- Job: hold, measure and spin a lab sample, then be thrown away. 20 million a year, at a few cents each.
- Datum: the cap's flat ceiling, on which the rim seats. Depths are below it.
- Cap thread: right hand, 19 mm, pitch 2 mm, three starts, from 1 to 8 mm. Skirt ends at 9.3 mm.
- Cap's sealing lip: 15.1 mm bead at 2.2 mm, ±0.06 mm; end at 3 mm. It takes 0.05 to 0.35 mm of squeeze on the diameter.
- Holes: 17.2 mm, reaching no higher than 15 mm below the datum.
- Pocket floor: cone of about 25 degrees included; tube 15.3 to 15.9 mm across at the cone's top, cone 20 to 23 mm long. Tip at most 123 mm down.
- Capacity: 15 ml below the lip, level visible, marks every 0.5 ml.
- Spin: 4.9 MPa at the cone's top, fading towards the mouth. Only the cone is supported.
- -80 to 121 °C; ethanol and bleach outside.

The cone's top sees 4.9 MPa with no pocket behind the barrel, so that is where the barrel's wall must be thickest. I draft the bore at 0.5 degrees and the outside at 0.35. The wall grows from 1.06 mm under the neck to 1.29 mm at the knee, where hoop stress is 4.9 × 7.27 / 1.29 = 28 MPa.

Polypropylene takes 121 °C and the wipes, and shows the level through a wall this thin. Injection moulding suits 20 million a year; the gate sits in a dimple in the tip, clear of the pocket.

The barrel is 16.9 mm for the 17.2 mm hole. Above the hole the neck widens to 17.5 mm, which leaves 1.3 mm of wall round a 14.9 mm mouth. That bore squeezes the bead by 0.2 mm, and a lead-in 1 mm deep guides the lip.

At 119.3 mm long, the tube holds 15.9 ml below the lip. The ticks are 0.1 mm troughs, spaced to suit the tapering bore.

CAD program (FreeCAD, mm):

```python
"""Tube, upwards from its tip at z = 0. The datum, the cap's ceiling, is at z = 119.3."""

import math
import FreeCAD as App
import Part
from FreeCAD import Vector

TUBE_L = 119.3  # to the rim inside the cap
BARREL_D, BARREL_DRAFT = 16.9, 0.35  # under the neck, tapering to 15.8 at the knee
BORE_DRAFT = 0.5  # more than outside: the wall grows to 1.3 at the knee, where a spin loads it most
CONE_L, KNEE_R = 22.5, 6
TIP_D, TIP_R = 6, 1.8
FLOOR, FLOOR_R = 1.6, 1.2  # inside the tip
NECK_D = 17.5
MOUTH_D, LEAD_IN, LEAD_IN_L = 14.9, 0.5, 1  # where the plug seals
DIMPLE_D = 2.4
DIMPLE_H = 0.3
THREAD_D = 19
THREAD_L, FLANK = 7, 0.6
LAND = 1  # plain neck above the thread
HALF_ML = [ml + 0.5 for ml in range(1, 15)]
WHOLE_ML = range(2, 15)
TICK_R, TICK_DEPTH = 0.4, 0.1
SHORT_ARC, LONG_ARC = 42, 68
TICK_START = 180 - LONG_ARC / 2  # from +x: the scale faces -x
CAP_H = 10.5
CAP_TOP = 1.2
PLUG_L = 3
NOSE_L = 0.8
CEILING = CAP_H - CAP_TOP  # the rim seats here: the stop, and a second seal
NECK_Z = TUBE_L - CEILING  # the neck begins at the shut cap's lower edge
THREAD_TOP = TUBE_L - LAND
THREAD_Z = THREAD_TOP - THREAD_L
PLUG_Z = CEILING - PLUG_L
BEAD_Z = PLUG_Z + NOSE_L
SEAT_Z = NECK_Z + BEAD_Z  # where the shut cap's bead lies in the mouth
TAPER, BORE_TAPER = math.tan(math.radians(BARREL_DRAFT)), math.tan(math.radians(BORE_DRAFT))


def outer_radius(z):
    """Of the barrel, or below it of the cone."""
    knee = BARREL_D / 2 - TAPER * (NECK_Z - CONE_L)
    return knee + (z - CONE_L) * (TAPER if z > CONE_L else (knee - TIP_D / 2) / CONE_L)


def bore_radius(z):
    """Of the barrel and the neck."""
    return MOUTH_D / 2 + BORE_TAPER * (z - SEAT_Z)


KNEE_BORE = bore_radius(CONE_L)
RIM_BORE = bore_radius(TUBE_L - LEAD_IN_L) + LEAD_IN
WALL = outer_radius(CONE_L) - KNEE_BORE
FLOOR_BORE = outer_radius(FLOOR) - WALL


def level(ml):
    """Height in the barrel to which so many millilitres fill the upright tube."""
    in_cone = math.pi / 3 * (CONE_L - FLOOR) * (FLOOR_BORE**2 + FLOOR_BORE * KNEE_BORE + KNEE_BORE**2)
    radius = (KNEE_BORE**3 + 3 * BORE_TAPER * (1000 * ml - in_cone) / math.pi) ** (1 / 3)
    return CONE_L + (radius - KNEE_BORE) / BORE_TAPER


def turned(corners):
    """A solid of revolution from the (r, z, fillet radius) corners of its half section."""
    points = [Vector(r, 0, z) for r, z, _ in corners]
    ends, arcs = [], []
    for i, (_, _, radius) in enumerate(corners):
        p = points[i]
        if not radius:
            ends.append((p, p))
            continue
        u = (points[i - 1] - p).normalize()
        v = (points[(i + 1) % len(points)] - p).normalize()
        half_angle = u.getAngle(v) / 2
        setback = radius / math.tan(half_angle)
        start, end = p + u * setback, p + v * setback
        middle = p + (u + v).normalize() * (radius / math.sin(half_angle) - radius)
        ends.append((start, end))
        arcs.append((i, Part.Arc(start, middle, end).toShape()))
    arcs = dict(arcs)
    edges = []
    for i in range(len(points)):
        if i in arcs:
            edges.append(arcs[i])
        edges.append(Part.LineSegment(ends[i][1], ends[(i + 1) % len(points)][0]).toShape())
    return Part.Face(Part.Wire(edges)).revolve(Vector(0, 0, 0), Vector(0, 0, 1), 360)


def make_dimple():
    """The hollow round the gate, above a face at z = 0."""
    return Part.makeCone(DIMPLE_D / 2, DIMPLE_D / 2 - DIMPLE_H, DIMPLE_H)


def make_bore():
    """The room inside the tube."""
    return turned([(0, FLOOR, 0), (FLOOR_BORE, FLOOR, FLOOR_R), (KNEE_BORE, CONE_L, KNEE_R - WALL),
                   (RIM_BORE - LEAD_IN, TUBE_L - LEAD_IN_L, 0), (RIM_BORE, TUBE_L, 0), (0, TUBE_L, 0)])


bore, dimple = make_bore(), make_dimple()

# Tip, cone, barrel, thread and rim
tube = turned([(0, 0, 0), (TIP_D / 2, 0, TIP_R), (outer_radius(CONE_L), CONE_L, KNEE_R),
               (BARREL_D / 2, NECK_Z, 0), (NECK_D / 2, THREAD_Z - FLANK, 0), (THREAD_D / 2, THREAD_Z, 0),
               (THREAD_D / 2, THREAD_TOP, 0), (NECK_D / 2, THREAD_TOP + FLANK, 0),
               (NECK_D / 2, TUBE_L, 0), (0, TUBE_L, 0)])

# Bore, and the gate's dimple in the tip
tube = tube.cut(bore).cut(dimple)

# Ticks: shallow round troughs under the ink
ticks = []
for marks, arc in ((HALF_ML, SHORT_ARC), (WHOLE_ML, LONG_ARC)):
    for z in map(level, marks):
        tick = Part.makeTorus(outer_radius(z) - TICK_DEPTH + TICK_R, TICK_R,
                              Vector(0, 0, z), Vector(0, 0, 1), 0, 360, arc)
        ticks.append(tick.rotated(Vector(0, 0, 0), Vector(0, 0, 1), TICK_START))
tube = tube.cut(ticks)

result = tube
Part.show(result)
```
